At the open end of a robot's counterbalance cylinder, the piston rod pulls on a crank pin of the lower arm. We need the eye between them. Rod and pin are never quite square, so the joint must tilt by up to 1°.

From the pin's axis and the bearing's middle:
- Bearing: a bought, sealed spherical roller bearing, 40 x 80 x 28 mm. It is pressed in from the outer side.
- Pin: toward the arm it has a 48 mm collar from 14.2 mm outward, so the bearing can slide 0.2 mm that way, then a 56 mm one from 19.7 mm outward.
- Rod: 44.45 mm across, with a flat end 78 mm from the axis and an M20 thread 32 mm deep.

The pull is 27 kN and pulses with every stroke; the arm swings through 133°. The eye must come off the rod for new seals. Dusty plant. 1,500 a year.

The bearing gives the tilt; the eye must hold it and stay clear of the pin. It is milled from 38.1 mm S355 plate, with a head 108 mm wide.

The seat is 79.97 mm, a light press, bored from the outer side down to a shoulder. A groove of 83.5 mm at the other end takes a circlip, so the bearing is trapped but can be replaced. A 72 mm relief, 1 mm deep, keeps the shoulder off the bearing's seal.

Toward the arm the opening is 60 mm, wider than both of the pin's collars. The eye's face lies 0.65 mm from the larger collar. At 28 mm radius, 1° takes up 0.49 mm of that, and the bearing's play on the pin another 0.2 mm. That is 0.04 mm too much: with an opening of 50.5 mm, which clears only the 48 mm collar, the eye would touch the larger one at full tilt. With 60 mm, the 56 mm collar has 2 mm of room all round, and 1° moves the opening's edge sideways by only 0.33 mm.

With the 60 mm opening, about 570 mm² remain beside the bore on each side: 27 kN / 1,140 mm² = 24 MPa on average. The end face is milled parallel to the bore's axis, with an M20 thread 24 mm deep, square to the bore, for a stud. Nothing is welded, so the eye unscrews for new seals.

The part in CadQuery (millimetres):

```python
"""Rod eye."""

import cadquery as cq

STOCK = 3
TIGHT = 0.015  # seats of bearings
LEAD_IN = 0.5
PITCH = 2.5

PIN_D = 40
EYE_WIDTH = 38.1
ROD_EYE_R, ROD_EYE_LENGTH, ROD_BEARING, BORE_CLIP = 54, 78, (PIN_D, 80, 28), (70, 83.5, 2.5)

# The shoulders slope toward x = 22 at the end of the stock, which is faced off
end = ROD_EYE_LENGTH + STOCK - 1
end_x = 22 + (ROD_EYE_R - 22) * (end - ROD_EYE_LENGTH) / (end - 22)

eye = (
    cq.Workplane("XZ")
    .polyline([
        (-ROD_EYE_R, -ROD_EYE_R),
        (ROD_EYE_R, -ROD_EYE_R),
        (ROD_EYE_R, 22),
        (end_x, ROD_EYE_LENGTH),
        (-end_x, ROD_EYE_LENGTH),
        (-ROD_EYE_R, 22),
    ])
    .close()
    .extrude(EYE_WIDTH / 2, both=True)
)
eye = eye.edges("|Y").edges(">>Z[1]").fillet(30)
eye = eye.edges("|Y").edges("<Z").fillet(ROD_EYE_R - 2)

# The first opening is wider than the pin's 56 mm collar, which the eye would touch when it tilts
side = cq.Workplane("ZX", origin=(0, EYE_WIDTH / 2, 0))
seat_depth = EYE_WIDTH / 2 + ROD_BEARING[2] / 2
eye = eye.copyWorkplane(side).circle(60 / 2).cutBlind(-(EYE_WIDTH + 0.5))
eye = eye.copyWorkplane(side).circle(72 / 2).cutBlind(-(seat_depth + 1))
eye = eye.copyWorkplane(side).circle(ROD_BEARING[1] / 2 - TIGHT).cutBlind(-seat_depth)
eye = (
    eye.faces(">Y")
    .edges(cq.selectors.NearestToPointSelector((0, EYE_WIDTH / 2, 0)))
    .chamfer(LEAD_IN)
)

groove = (
    cq.Workplane("ZX", origin=(0, ROD_BEARING[2] / 2, 0))
    .circle(BORE_CLIP[1] / 2)
    .extrude(BORE_CLIP[2] + 0.15)
)
eye = eye.cut(groove)

# Tapped square to the bore's axis
tap_d, tap_depth = 20, 24
pilot_depth = tap_depth + 2 * PITCH
end_face = cq.Workplane("XY", origin=(0, 0, ROD_EYE_LENGTH))
eye = eye.copyWorkplane(end_face).circle((tap_d - PITCH) / 2).cutBlind(-pilot_depth)
eye = eye.copyWorkplane(end_face).circle(tap_d / 2).cutBlind(-tap_depth)

result = eye
```
